- Distance piece between a robot's tool flange and the plate of a long gripper.
- Datum: flange face at z 0.
- Flange: ISO 9409-1-160-6-M10, outside Ø200, recess Ø100 with 8 mm free, 10 mm pin at radius 80.
- Plate: aluminium 6061-T6, face at z 75, 20 thick, bore Ø120, 10 mm pin at radius 80 on the same line. Six M10 screws pass through plate and this part into the flange, their heads in sinks Ø18, 11 deep.
- Loads: bending 780 N m at rest, torque up to 1,950 N m about the axis.
- The gripper is 5 m long, so its angle must come back after it has been off.
- Every kilogram counts against the robot's payload.
- One per robot, 200 a year.

A gripper 5 m long shows any error of angle or centre at its ends, so both faces get a spigot and a pin. The spigots are 99.96 mm for the flange and 119.96 mm for the plate, each 6 mm long; the flange's recess keeps 2 mm free. The pin holes are drilled and reamed from both ends in one jig, so they lie on one line.

The body is a ring, 190 mm outside and 94 mm inside, turned from thick-walled aluminium tube. At 75 mm long it weighs 214 cm² × 7.5 cm × 2.7 g/cm³ = 4.3 kg.

The wide ring puts solid metal round the screws on their 160 mm circle, with 9.5 mm outside each 11 mm hole. The screws' 16 mm heads bear on the plate's aluminium round 11 mm holes, on 106 mm² each, so bare heads allow 30 kN only, with about 50 N m; that presses with 283 N/mm². Friction carries the torque: 6 × 30 kN × 0.15 × 0.08 m = 2.16 kN m, against 1.95 at peak, a margin of only a tenth. A torque wrench can leave a fifth less preload, and then 1.73 kN m is too little: as drawn, the joint can slip at peak torque. Each head must get a hardened steel washer, 10.5 × 18 × 1.6 mm, which bears on 159 mm². The screws can then be tightened to 45 kN, with about 75 N m, at the same 283 N/mm², and friction carries 6 × 45 kN × 0.15 × 0.08 m = 3.24 kN m, or 2.59 with a fifth less preload. The heads then stand 0.6 mm out of their sinks, where they touch nothing.

CAD program (CadQuery, mm):

```python
"""Gripper hub."""

import math
import cadquery as cq

SLIP = 0.04  # off a pilot that is pushed in by hand
CLEAR = {3: 3.4, 4: 4.5, 5: 5.5, 6: 6.6, 8: 9, 10: 11, 12: 13.5, 16: 17.5, 20: 22, 24: 26}
SMALL_PIN = (10, 10)
FLANGE_CIRCLE = 160
FLANGE_RECESS = 100
HUB_L = 75


def stepped(z, *steps, lead=1, inside=False):
    """The outline of steps (diameter, length) from z upward, with a lead-in on every outer corner."""
    points, way = [], -1 if inside else 1
    for k, (d, length) in enumerate(steps):
        first, last = (j in (-1, len(steps)) or way * (d - steps[j][0]) > 2 * lead for j in (k - 1, k + 1))
        points += [(d - 2 * way * lead, z), (d, z + lead)] if first else [(d, z)]
        z += length
        points += [(d, z - lead), (d - 2 * way * lead, z)] if last else [(d, z)]
    return points


def pin_hole(pin=SMALL_PIN):
    """The metal that a pin hole takes away, from z = 0 upward, with its drill tip."""
    r, depth = pin[0] / 2, pin[1] + 2
    tip = depth + r / math.tan(math.radians(140 / 2))
    return (
        cq.Workplane("XZ")
        .polyline([(0, 0), (r, 0), (r, depth), (0, tip)])
        .close()
        .revolve(360, (0, 0, 0), (0, 1, 0))
    )


HUB_PILOT = 120
outside = stepped(-6, (FLANGE_RECESS - SLIP, 6), (190, HUB_L), (HUB_PILOT - SLIP, 6))
inside = stepped(-6, (94, HUB_L + 12), lead=0.5, inside=True)

hub = (
    cq.Workplane("XZ")
    .polyline([(d / 2, z) for d, z in [*outside, *inside[::-1]]])
    .close()
    .revolve(360, (0, 0, 0), (0, 1, 0))
)

# tool screws
hub = (
    hub.cut(
        cq.Workplane("XY", origin=(0, 0, -1))
        .polarArray(FLANGE_CIRCLE / 2, 30, 360, 6)
        .circle(CLEAR[10] / 2)
        .extrude(HUB_L + 2)
    )
)

# flange pin
hub = hub.cut(pin_hole().translate((FLANGE_CIRCLE / 2, 0, 0)))

# plate pin
hub = hub.cut(pin_hole().mirror("XY").translate((FLANGE_CIRCLE / 2, 0, HUB_L)))

result = hub
```
